- Closes the inner end of a drone's tubular arm and holds the leads there, so that folding the arm doesn't tug at their plugs.
- Tube bore: 23 mm. Datum: the tube's axis, y up.
- Leads: two of 2.8 mm and one of 2.5 mm. They already carry plugs too big for a close hole.
- Further out, the leads go through a 12 mm round hole centred at y 3.5, and should leave this end roughly in line with it.
- Must come out and go back by hand when an arm is serviced.
- Sees damp air and -10 to 45 °C; no load beyond the pull of the leads.
- Quantity: 800 a year.

Because the plugs are already on, the leads have to enter from the side. Each hole therefore has a 0.3 mm slit out to the rim. The disc is 23.8 mm across, 0.8 mm over the bore, so pushing it in shuts the slits and tightens the holes, which are cut to the leads' own diameters.

The two wires sit at x ±2.4, y 0.5 and the signal lead at y 4.6. All three then fall inside the 12 mm hole further out, with about 0.8 mm to spare, and at least 2 mm of rubber stays between neighbours.

EPDM stands the damp and the cold. A flat 3 mm disc can be laser-cut from sheet, so it needs no mould.

The part in CadQuery (millimetres):

```python
"""Cable clamp."""

import math
import cadquery as cq

WIRE_D = 2.8
SIGNAL_D = 2.5
TUBE_BORE = 23
BUNG_T, BUNG_TIGHT, BUNG_SLIT = 3, 0.4, 0.3  # a slit rubber bung at each end of the arm closes it and grips the leads
WIRE_WAY, SIGNAL_WAY = (2.4, 0.5), (0, 4.6)  # where the leads lie in the arm


def pair(x, y):
    return [(x, y), (-x, y)]


bore = TUBE_BORE
wire = WIRE_WAY
signal = SIGNAL_WAY

leads = [(WIRE_D, p) for p in pair(*wire)] + [(SIGNAL_D, signal)]
bung = cq.Workplane("XY").circle(bore / 2 + BUNG_TIGHT).extrude(BUNG_T)
for d, (x, y) in leads:
    hole = cq.Workplane("XY").center(x, y).circle(d / 2).extrude(BUNG_T)
    slit = (
        cq.Workplane("XY")
        .box(bore, BUNG_SLIT, BUNG_T, centered=(False, True, False))
        .rotate((0, 0, 0), (0, 0, 1), math.degrees(math.atan2(y, x)))
        .translate((x, y, 0))
    )
    bung = bung.cut(hole).cut(slit)

result = bung
```
